Here is the last gear of the servo's position feedback; it turns a potentiometer's shaft. That shaft is 3 mm, with two flats 2.2 mm apart that start at a shoulder. The shoulder is the datum, z up, and the shaft ends at 2.7 mm.

The driving pinion has 12 teeth, module 0.3, 20°, shift 0.3, on an axis 7.82 mm away (0.02 of it easing), teeth from 1.3 to 3.3 mm. It stands on a fixed boss 3.4 mm across that ends at 1.3. From 3.3 mm up it carries a wheel 8.9 mm across, which reaches over this gear to 3.4 mm from the gear's axis. Posts beside the gear leave a radius of 6.4 mm free. Above, at 3.3 mm, another pinion sweeps everything within 4 mm of the axis, and its own underside may carry a 0.5 mm gate mark. Load is just the potentiometer's friction, over 243° of turn, but lost motion shows at the sail. 20,000 a year.

The gear must sit tight on the shaft and thread between its neighbours. An axis distance of 7.80 mm gives 40 teeth, shifted in by 0.3 module and 12.42 mm over the tips, inside the posts.

That rim reaches over the driving pinion's boss, so a 4.8 mm hub lifts the teeth to 1.5 mm, 0.2 above it. They are 1.2 mm wide and end level with the shaft at 2.7, which leaves 0.6 mm below the pinion overhead.

The hole copies the shaft's two flats, 0.04 mm tight both ways, so there is no lost motion at the joint. The hub stops on the shoulder.

Friction is the only load, so acetal serves, injection moulded in one piece. The gate goes on the top of the web, outside the 4 mm that the other pinion sweeps, so that the two gate marks can't meet. There it still passes under the driving pinion's wheel, 0.6 mm above the web, so the mark may stand 0.3 mm at most, which leaves 0.3 mm.

The model, in build123d:

```python
"""Sensor gear."""

import math
from collections import namedtuple
from build123d import *

PRESS = 0.04
Gear = namedtuple("Gear", "module teeth shift short thin angle", defaults=[0, 0.1, 20])
SENSE_WHEEL = Gear(0.3, 40, -0.3, 0, 0.05)


def tip_d(gear):
    return gear.module * (gear.teeth + 2 * (1 + gear.shift - gear.short))


def polar(radius, angle):
    return radius * math.cos(angle), radius * math.sin(angle)


SENSE_WHEEL_W = 1.2
SENSE_HUB_D = 4.8
SENSE_HUB_H = 1.5
POT_SHAFT_D = 3
POT_FLATS = 2.2
UP = (Align.CENTER, Align.CENTER, Align.MIN)


def teeth(gear, z=0, tip=None):
    """The outline of a spur gear at level z, one tooth on +x, with fully rounded roots; tip is the diameter of shortened teeth."""
    alpha, pitch_r = math.radians(gear.angle), gear.module * gear.teeth / 2
    base_r, root_r = pitch_r * math.cos(alpha), pitch_r - gear.module * (1.25 - gear.shift)
    foot_r = math.hypot(base_r, pitch_r * math.sin(alpha) - gear.module * (1 - gear.shift) / math.sin(alpha))
    tip_r = (tip or tip_d(gear)) / 2
    thick = (math.pi / 2 + 2 * gear.shift * math.tan(alpha) - gear.thin) / gear.teeth
    rolls = [(r, math.acos(base_r / r)) for r in (foot_r, (foot_r + tip_r) / 2, tip_r)]
    flank = [(r, thick + math.tan(alpha) - alpha - math.tan(roll) + roll) for r, roll in rolls]
    step, edges = 2 * math.pi / gear.teeth, []
    for middle in (k * step for k in range(gear.teeth)):
        rise, fall = [polar(r, middle - a) for r, a in flank], [polar(r, middle + a) for r, a in flank]
        land = (rise[2], polar(tip_r, middle), fall[2])
        root = (fall[0], polar(root_r, middle + step / 2), polar(foot_r, middle + step - flank[0][1]))
        edges += [Edge.make_three_point_arc(*arc) for arc in (rise, land, fall[::-1], root)]
    return Pos(0, 0, z) * Face(Wire(edges))


with BuildPart() as gear:
    Cylinder(SENSE_HUB_D / 2, SENSE_HUB_H, align=UP)
    extrude(teeth(SENSE_WHEEL, SENSE_HUB_H), SENSE_WHEEL_W)
    with BuildSketch():
        Circle((POT_SHAFT_D - PRESS) / 2)
        Rectangle(POT_SHAFT_D, POT_FLATS - PRESS, mode=Mode.INTERSECT)
    extrude(amount=SENSE_HUB_H + SENSE_WHEEL_W, mode=Mode.SUBTRACT)

result = gear.part
```
